When a pallet swings the stopper's lever upright, the lever's heel has to land on something solid. That is this part. Use the absorber's axis at the deck as origin, +y to the rear.

The heel has a flat pad 9 mm wide that comes down level at z = 12.5 and reaches back to y = 12.4. In the worst blow it lands with 4,000 N. A 10 mm plunger on the axis must stay free.

Around the axis lies an adjusting ring, 27 mm across, whose top is at z = 8.4. It has to turn, yet neither it nor the absorber under it may rise out, and its setting must be lockable from behind. The deck offers two M4 threads at x = ±10, y = 16.5. A guide pin begins at y = 25, straight behind the axis. It stands well above the deck while the head is lowered, but with the head raised 30 mm its top is at z = 1.5. Oil and chips are everywhere. We need 3,000 a year.

The part is a small bridge: it stands on the deck behind the ring and reaches over it. It is milled from 42CrMo4 flat bar, 30 x 14 x 12.5 mm, from y = 7.5 to 21.5, so it clears both plunger and guide pin.

A round hollow of 13.8 mm radius and 9 mm height gives the ring 0.3 mm around and 0.6 mm above. What remains on top is a 3.5 mm lip, which keeps ring and absorber down.

The heel covers 5 x 9 mm of that lip, so 4,000 N presses it with 89 MPa. The load acts about 3.8 mm in front of the lip's root. Spread over some 16 mm, it bends the lip with about 470 MPa. That is why the block is hardened to 40 HRC, and the lip is the place to watch in tests.

The M4 screw heads are sunk 4.2 mm. A tapped M4 hole from the rear, 4.5 mm up, takes the screw that locks the ring. The guide pin leaves only 3.5 mm behind the block, so the ring is locked with the head raised: the 2 mm key then passes about 1.8 mm above the pin.

The part in build123d (millimetres):

```python
"""Stop block."""

from build123d import *

RING_D = 27
BLOCK_W, BLOCK_FRONT, BLOCK_L, BLOCK_H, BLOCK_LIP, BLOCK_PLAY, BLOCK_EDGE = 30, 7.5, 14, 12.5, 3.5, 0.3, 0.5
BLOCK_SCREWS = [(side * 10, 16.5) for side in (-1, 1)]  # M4
BLOCK_HOLE, BLOCK_CB_D, BLOCK_CB_DEPTH, BLOCK_SET_H = 4.5, 7.5, 4.2, 4.5
MID_LOW = (Align.CENTER, Align.CENTER, Align.MIN)
MID_HIGH = (Align.CENTER, Align.CENTER, Align.MAX)


def sunk(d, depth):
    """A flat-bottomed hole, or the threaded length of a tapped one."""
    Cylinder(d / 2, depth, align=MID_HIGH, mode=Mode.SUBTRACT)


with BuildPart() as block:
    with Locations((0, BLOCK_FRONT + BLOCK_L / 2)):
        Box(BLOCK_W, BLOCK_L, BLOCK_H, align=MID_LOW)
    chamfer(block.edges().filter_by(Axis.Z), BLOCK_EDGE)
    Cylinder(RING_D / 2 + BLOCK_PLAY, BLOCK_H - BLOCK_LIP, align=MID_LOW, mode=Mode.SUBTRACT)  # the lip keeps the ring and the absorber down
    with Locations(*[(x, y, BLOCK_H) for x, y in BLOCK_SCREWS]):
        CounterBoreHole(BLOCK_HOLE / 2, BLOCK_CB_D / 2, BLOCK_CB_DEPTH)
    with Locations(Location((0, BLOCK_FRONT + BLOCK_L, BLOCK_SET_H), (-90, 0, 0))):
        sunk(4, BLOCK_L)

result = block.part
```
